This part closes the lower end of an 80 mm air cylinder, seals its 20 mm piston rod and stops the piston on its way down. Its lower face is the datum and rests on a circlip; the barrel round it has an 82 mm bore up to a ledge at 9 mm, then narrows from 81.2 to 80 mm at 11 mm, with a 2.5 mm breather hole at 2 mm that must stay open to the space below and a 2.5 mm air hole at 12 mm that must reach the whole piston, which stops at 17 mm. A bronze bush, 24 mm outside and 9 mm long, guides the rod from below; air of up to 0.7 MPa acts on the upper side, or drives the piston down on the part with 3.5 kN, and 300 are needed a year.

Everything here is round about the rod, so the gland is turned from 6061-T6 and anodised.

Its 81.84 mm rim fits the barrel and meets the ledge at 9 mm. An O-ring groove in the rim, from 4.8 to 7.5 mm, lies between the breather and the air hole and keeps them apart. Below it the outside is 3 mm smaller for 3.3 mm of height, which leaves the breather a way down.

Above the rim the diameter drops to 77 mm, so the air hole opens into a ring 1.5 mm wide. The piston lands on a 44 mm pad that stands 1 mm proud. Air can then spread under the piston and lift it. The pad bears 3,520 N/1,197 mm² = 2.9 MPa.

The bush is pressed into a 24 mm bore from below. Over it, a groove 24.5 mm in diameter holds the rod's O-ring, squeezing a 2.65 mm cord by 15%.

CAD program (OpenSCAD, mm):

```openscad
// Gland.

$fn = 180;

CYLINDER_D = 80;
CAP_D = 82;
GLAND_T = 17;
GLAND_RIM = 9;
PAD_D = 44;
PAD_H = 1;
GLAND_GROOVE = [79, 4.8, 2.7];  // diameter, start, width
ROD_GROOVE = [24.5, 11.5, 3.6];
ROD_D = 20;
ROD_BUSH = [24, 9];             // diameter, depth

CAP_R = CAP_D / 2 - 0.08;
ANNULUS_R = CYLINDER_D / 2 - 1.5;

// Rising outer and inner profiles, as [radius, height]
GLAND_OUT = [
    [CAP_R - 1.5, 0],
    [CAP_R - 1.5, 3.3],
    [CAP_R, 3.3],
    [CAP_R, GLAND_RIM - 0.3],
    [CAP_R - 0.1, GLAND_RIM],
    [ANNULUS_R, GLAND_RIM],
    [ANNULUS_R, GLAND_T - PAD_H],
    [PAD_D / 2, GLAND_T - PAD_H],
    [PAD_D / 2, GLAND_T]
];
GLAND_IN = [
    [ROD_BUSH[0] / 2 + 0.3, 0],
    [ROD_BUSH[0] / 2, 0.5],
    [ROD_BUSH[0] / 2, ROD_BUSH[1]],
    [ROD_D / 2 + 0.15, ROD_BUSH[1]],
    [ROD_D / 2 + 0.15, GLAND_T]
];

function reversed(points) = [for (i = [len(points) - 1 : -1 : 0]) points[i]];

module gland() {
    rotate_extrude()
        difference() {
            polygon(concat(GLAND_OUT, reversed(GLAND_IN)));

            // Groove round the outside
            translate([GLAND_GROOVE[0] / 2, GLAND_GROOVE[1]])
                square([CAP_R, GLAND_GROOVE[2]]);

            // Groove in the rod bore
            translate([0, ROD_GROOVE[1]])
                square([ROD_GROOVE[0] / 2, ROD_GROOVE[2]]);
        }
}

gland();
```
